The batteries and motor controller of an indoor rover need a hinged lid that also carries a small box. Datum: middle of the hinge axis with the lid shut, y to the rear, in mm. The hinge block is 63.2 wide with a round top of 4 mm radius. On each side of it the lid turns on a 4 mm sleeve, with its outer face at x ±40, where a squeezed O-ring bears on it.

Shut, the lid lies on supports level with the axis: one at y -62 to -56, the other from y -132 to -126 at x 7.5 to 15.5. The batteries' tops are 6.2 below the axis. The lid opens to 90 degrees and must stop against the block's two shoulders, which reach out to x ±40; their rear is a plane through the axis that begins 4.4 below it. The box is 40 wide, 55 long (along y) and 20 g, centred at (-22.5, -45.5) and held by double-sided tape. There is free width from x -47 to 46, where a post stands, and free length to y -134. A finger needs something to lift it by. Make one a year.

With only a 20 g box to carry, a plain 4 mm plate is enough. It is PLA, printed on its top face with the hinge ears upward, and six perimeters make the ears nearly solid.

The plate is 80 mm wide and reaches 128 mm forward, so its front edge lies 2 mm onto the front support. Its underside is level with the axis, as the supports are.

Each ear is 8 mm wide and leaves 0.4 mm to the block. The bore is 4.3 mm, for a free turn on the sleeve, with about 1.65 mm of material round it. A rib runs 40 mm forward from each ear and spreads the load into the plate.

Behind the axis the ears end in 6.5 mm tails, which land on the block at 90 degrees. Their lever is short: a push at the front edge arrives about twentyfold, so the open lid mustn't be leaned on.

A screw near the front edge serves as the knob. Its insert sits in a 1.6 mm boss below. Four 3 mm holes are spare.

CAD program (CadQuery, mm):

```python
"""Deck. Origin: the middle of the hinge axis."""

import cadquery as cq

M3 = 3.0
INSERT_D, INSERT_L, INSERT_RELIEF = 4.0, 4.0, 3.2  # M3 heat-set insert
SLEEVE_D = 4
DECK_W = 80
DECK_L = 128
DECK_T = 4
KNUCKLE_R = 4
EAR_W = 8
HINGE_PLAY = 0.4
SLEEVE_PLAY = 0.3
EAR_RIB_L = 40
TAIL = 6.5
DECK_HOLES = [(-7.5, -107.5), (18.5, -107.5), (15.5, -70), (15.5, -16)]  # from the middle of the hinge
KNOB = (5.5, -117.5)
KNOB_BOSS = 1.6


def block(x0, x1, y0, y1, z0, z1):
    """A box between two corners."""
    return cq.Workplane("XY").box(x1 - x0, y1 - y0, z1 - z0, centered=False).translate((x0, y0, z0))


def round_bar(d, z0, z1, at=((0, 0),)):
    """Upright cylinders from z0 to z1."""
    return cq.Workplane("XY", origin=(0, 0, z0)).pushPoints(at).circle(d / 2).extrude(z1 - z0)


notch, ear_r = DECK_W / 2 - EAR_W, KNUCKLE_R - 0.2
deck = (
    cq.Workplane("YZ")
    .moveTo(-DECK_L, 0)
    .lineTo(-EAR_RIB_L, 0)
    .lineTo(-2 * KNUCKLE_R, -ear_r)
    .lineTo(0, -ear_r)
    .tangentArcPoint((ear_r, 0), relative=False)
    .lineTo(TAIL, 0)
    .lineTo(TAIL, DECK_T)
    .lineTo(-DECK_L, DECK_T)
    .close()
    .moveTo(0, 0)
    .circle((SLEEVE_D + SLEEVE_PLAY) / 2)
    .extrude(DECK_W / 2, both=True)
    .edges(">Y and >Z")
    .fillet(2)
    .cut(block(-notch, notch, -KNUCKLE_R - HINGE_PLAY, TAIL, -KNUCKLE_R, DECK_T))
    .cut(block(-notch, notch, -EAR_RIB_L, 0, -KNUCKLE_R, 0))
    .edges("<Y and >Z")
    .chamfer(0.3)
    .cut(round_bar(M3, 0, DECK_T, DECK_HOLES))
)
# The knob screw ends inside an insert that is set from below, clear of the cells
deck = (
    deck.union(round_bar(2 * INSERT_D, -KNOB_BOSS, 0, [KNOB]))
    .cut(round_bar(INSERT_D, -KNOB_BOSS, INSERT_L - KNOB_BOSS, [KNOB]))
    .cut(round_bar(INSERT_RELIEF, 0, DECK_T, [KNOB]))
)

result = deck
```
